Three sauce bottles stand in a row on a kiosk's shelf and must not tip when a hose is pulled or the kiosk is rolled. The bottles are 80 mm in diameter and 200 mm high, hold 0.8 litre each and stand directly on the shelf, 88 mm apart from front to back. The shelf's side ears, which lie on the frame, begin 71 mm to the left of their centre line. The sauce pumps' panel stands on the shelf across the front of the row, 343 mm high and 99 mm ahead of the front bottle's centre. Attendants lift bottles out upward to refill them, and sauce gets spilt here. One rack goes into each kiosk, 200 a year.

The shelf already carries the weight, so the rack only has to steady the bottles. A plate with three holes does that if it stands high enough, and I set it 70 mm above the shelf, over a third of the way up.

It is one stainless sheet, 1.5 mm thick, laser-cut and folded to a hat section, with legs 96 mm apart inside. Front and rear stay open, but the pump panel stands only 54 mm ahead of the rack, too close to reach in from the front. Spilt sauce is wiped up through the holes, with the bottles lifted out. The holes are 81 mm, which leaves 7 mm of sheet between neighbours and lets a bottle slide out freely. The feet turn outward by about 20 mm and end 2 mm short of the shelf's ear. One M5 screw in each foot, beside the middle bottle, holds the rack down.

CAD program (FreeCAD, mm):

```python
"""Bottle rack, drawn at its place in the kiosk.

x runs to the right from the kiosk's middle, y back from its door's face, z up from the floor.
The shelf's top is at z = 992, and the middle bottle stands at x = -325, y = 365.
"""

import FreeCAD as App
import Part
from FreeCAD import Vector

CLEAR = {3: 3.4, 4: 4.5, 5: 5.5, 6: 6.6, 8: 9}  # clearance holes by thread


def spaced(middle, pitch, count):
    return [middle + (k - (count - 1) / 2) * pitch for k in range(count)]


PLATE = 1.5
SHELF_Z = 990
SHELF_T = 2
SHELF_TOP = SHELF_Z + SHELF_T
RACK_X, RACK_HIGH, BOTTLE, BOTTLE_Y = -325, 70, (80, 200), spaced(365, 88, 3)


def lifted(places, by):
    return [p + Vector(0, 0, by) for p in places]


def bend_edges(shape, heights):
    """The edges along y at the given heights, without those at the feet's ends."""
    return [e for e in shape.Edges
            if e.BoundBox.YLength > 1
            and abs(e.CenterOfMass.x - RACK_X) < half + PLATE + 1
            and any(abs(e.CenterOfMass.z - z) < 0.01 for z in heights)]


def bores(shape, places, d, depth):
    """Holes that go into the work from each place, as a screw's shank does."""
    return shape.cut([Part.makeCylinder(d / 2, depth, p - Vector(0, 0, depth)) for p in places])


DECK_SCREWS = [Vector(x, BOTTLE_Y[1], SHELF_TOP + PLATE) for x in spaced(RACK_X, 118, 2)]
BOTTLES = [Vector(RACK_X, y, SHELF_TOP) for y in BOTTLE_Y]

top, half = SHELF_TOP + RACK_HIGH, 48
start, end = BOTTLE_Y[0] - 45, BOTTLE_Y[2] + 45

section = [
    # underside
    (-half - 21, SHELF_TOP), (-half, SHELF_TOP), (-half, top),
    (half, top), (half, SHELF_TOP), (half + 21, SHELF_TOP),
    # upper side
    (half + 21, SHELF_TOP + PLATE), (half + PLATE, SHELF_TOP + PLATE), (half + PLATE, top + PLATE),
    (-half - PLATE, top + PLATE), (-half - PLATE, SHELF_TOP + PLATE), (-half - 21, SHELF_TOP + PLATE),
]
points = [Vector(RACK_X + x, start, z) for x, z in section]
rack = Part.Face(Part.makePolygon(points + points[:1])).extrude(Vector(0, end - start, 0))

# inside, then outside of the bends
rack = rack.makeFillet(PLATE, bend_edges(rack, (SHELF_TOP + PLATE, top)))
rack = rack.makeFillet(2 * PLATE, bend_edges(rack, (SHELF_TOP, top + PLATE)))

rack = bores(rack, lifted(BOTTLES, RACK_HIGH + PLATE), BOTTLE[0] + 1, PLATE)
rack = bores(rack, DECK_SCREWS, CLEAR[5], PLATE)

result = rack
Part.show(result)
```
